On a router spindle that turns at 18,000 rpm among wood dust, this nut clamps the front bearings' inner rings on the shaft, takes 260 N rearward (200 N from the cutter and 60 N from the spring at the rear bearing), keeps dust out, and gives a place at the front to trim the assembled rotor's balance to G2.5. Ahead of the bearing's front face, the shaft has a 25.002 mm journal for 7 mm, an M25 × 1.5 thread from 10 to 24.5 mm and spanner flats from 28.5 mm that must stay free, with another M25 × 1.5 thread beyond them that the nut has to pass; the inner ring's face is 32 mm across. A fixed cap surrounds the nut, with bores of 36.4 mm from 1.5 to 8.5 mm ahead, 43.4 mm to 16.5 mm and 48.4 mm to its front face at 20 mm; we build 3,000 spindles a year.

A rubbing seal would run at 34 m/s even on the smallest step and wear out, so the nut is its own seal. Its outside steps from 36 to 43 to 48 mm inside the cap, 0.2 mm clear a side and 0.5 mm endways. Dust has to work inward through three steps while the turning nut throws it outward.

The nut is turned from C45 and blackened. A thread alone centres poorly, so a 6 mm long pilot of 25.02 mm runs on the journal with 0.018 mm of play. Pilot and end face are ground together, because a face out of square would bend the shaft as it clamps.

Four 3.5 mm holes in the front take a pin spanner. Below each is an M3 thread for a set screw, 16.5 mm off the axis. The nut is 25 mm long and ends 3.5 mm short of the flats.

The part in OpenSCAD (millimetres):

```openscad
// Front locknut. z = 0 is its front face and z runs rearward, to the bearing's front face at z = 25.
// Stations also run rearward, from the housing's front face; the bearing's front face is at -23.

$fn = 96;
eps = 0.01;

FRONT_BEARING = [25, 47, 12, 32, 40];
BEARING_X = -23;
INNER_SPACER = [25.03, 31];
LOCK_X = -48;
LABYRINTH = [[48, -40], [43, -32], [36, -25]];  // inner steps
LOCK_CHAMFER = 2;
NOSE_CHAMFER = 0.3;
LOCK_HOLES = [33, 3.5, 4];  // pitch circle, diameter, depth
TRIM_D = 3;
FRONT_TRIM = [0.5, 11, 13];  // pitch, thread, drilled
ER_THREAD = 25;
PILOT = FRONT_BEARING[0] + 0.02;  // ground, to centre the front locknut on the journal

// The (diameter, station) corners of the turned steps
LOCK_OUT = [
    [LABYRINTH[0][0] - 2 * LOCK_CHAMFER, LOCK_X],
    [LABYRINTH[0][0], LOCK_X + LOCK_CHAMFER],
    LABYRINTH[0],
    [LABYRINTH[1][0], LABYRINTH[0][1]],
    LABYRINTH[1],
    [LABYRINTH[2][0], LABYRINTH[1][1]],
    LABYRINTH[2],
    [INNER_SPACER[1], LABYRINTH[2][1]],
    [INNER_SPACER[1], BEARING_X - NOSE_CHAMFER],
    [INNER_SPACER[1] - 2 * NOSE_CHAMFER, BEARING_X]
];
// the front locknut runs on over the collet thread
LOCK_IN = [
    [PILOT, BEARING_X],
    [PILOT, -29],
    [ER_THREAD + 0.5, -29],
    [ER_THREAD + 0.5, -34],
    [ER_THREAD, -34],
    [ER_THREAD, LOCK_X]
];

// Revolves a closed outline of (diameter, station) corners; z = 0 at station start.
module turned(corners, start = 0) {
    rotate_extrude()
        polygon([for (c = corners) [c[0] / 2, c[1] - start]]);
}

// A blind tapped or reamed hole, from z = 0 down.
module tapped(d, pitch, thread, drilled) {
    core = d - pitch;
    turned([
        [0, -drilled - 0.18 * core],
        [core, -drilled],
        [core, -thread],
        [d, -thread],
        [d, eps],
        [0, eps]
    ]);
}

module nut() {
    d = LOCK_HOLES[1];
    depth = LOCK_HOLES[2];
    difference() {
        turned(concat(LOCK_OUT, LOCK_IN), LOCK_X);
        // trim screws under the spanner holes
        for (a = [0 : 90 : 270])
            rotate(a) translate([LOCK_HOLES[0] / 2, 0, 0]) rotate([180, 0, 0]) {
                tapped(TRIM_D, FRONT_TRIM[0], FRONT_TRIM[1], FRONT_TRIM[2]);
                translate([0, 0, -depth]) cylinder(d = d, h = depth + eps);
            }
    }
}

nut();
```
